Hoses and cables pass over the pivot of a lifting boom on their way to its tail. When the boom rises they must stay to one side, or they foul a mains socket on the column behind.

Datum: the pivot axis at the boom's centre plane, z up and y to the side.

- The bundle is 36 mm high and 19 mm wide.
- The boom's side plate has its inner face at y = -69.
- The boom tube's lower chamfer runs at 45° from (y -37, z 89) to (y -69, z 121).
- The column's rounded head, 44 mm in radius about the pivot, stays still while the boom turns from -20° to 70°.
- The socket's body reaches y = -34.
- Load: the hoses' weight and slight drag. Outdoors; 40 a year.

The side plate and the tube's chamfer already close two sides of a channel. The guide adds only the floor and the inner wall, as an L-shaped hook welded to both.

Its floor is at z = 57 and its inner wall at y = -49. That leaves a way 20 mm wide for the 19 mm bundle, and more than 40 mm high. The strip is 7 mm wide, so its underside is at 50 mm and clears the column's head by 6 mm at every boom angle. Its inner edge at y = -42 stays 8 mm outside the socket's body. The top is cut at 45° to lie on the chamfer.

The load is slight, so 8 mm S235 is ample. It is laser cut in one piece. Tumbling matters here, as the hoses rub on the edges. It is painted after welding.

The model, in build123d:

```python
"""Hose guide. Holds the hoses against the boom's side plate, so that they pass beside the mains socket when the boom is up.

Drawn flat: x and y here are the datum's y and z, and the thickness runs from z = 0 to 8. On the boom its middle stands over the pivot axis.
The tumbled edges are drawn sharp.
"""

import math
from collections import namedtuple
from build123d import *

Around = namedtuple("Around", "x y r")
Section = namedtuple("Section", "front rear bottom top half chamfer screws")
OUTER = Section(-1040, 205, 89, 253, 69, 32, ((-1003, 203), (-1012, 152)))
HOSE_GUIDE, HOSE_GUIDE_T = ((-42, 57), 7), 8  # over the pivot: its inner edge, the floor of the hoses' way, and its width


def outline(*corners):
    """A face from corners, rounded corners and round ends."""
    if sum(a[0] * b[1] - a[1] * b[0] for a, b in zip(corners, corners[1:] + corners[:1])) < 0:
        corners = corners[::-1]
    centres = [Vector(c[0], c[1]) for c in corners]
    radii = [c.r if isinstance(c, Around) else 0 for c in corners]
    runs = []
    for k in range(len(corners)):
        a, b, n = centres[k - 1], centres[k], centres[k] - centres[k - 1]
        way = n.normalized().rotate(Axis.Z, math.degrees(math.asin((radii[k] - radii[k - 1]) / n.length)) * -1)
        out = Vector(way.Y, -way.X)
        runs.append([a + out * radii[k - 1], b + out * radii[k], way])
    arcs = []
    for k, corner in enumerate(corners):
        before, after = runs[k], runs[(k + 1) % len(runs)]
        if len(corner) == 3 and not radii[k]:
            back = corner[2] * math.tan(math.radians(before[2].get_angle(after[2])) / 2)
            before[1], after[0] = before[1] - before[2] * back, after[0] + after[2] * back
        arcs.append(Edge.make_tangent_arc(before[1], before[2], after[0]) if len(corner) == 3 else None)
    return Face(Wire([edge for run, arc in zip(runs, arcs) for edge in (Edge.make_line(run[0], run[1]), arc) if edge]))


(y, z), w = HOSE_GUIDE
rise = lambda y: OUTER.bottom - y - OUTER.half + OUTER.chamfer
with BuildPart() as part:
    extrude(outline((-OUTER.half, z), (y - w, z, 6), (y - w, rise(y - w)), (y, rise(y)), (y, z - w, 12), (-OUTER.half, z - w)), HOSE_GUIDE_T)

result = part.part
```
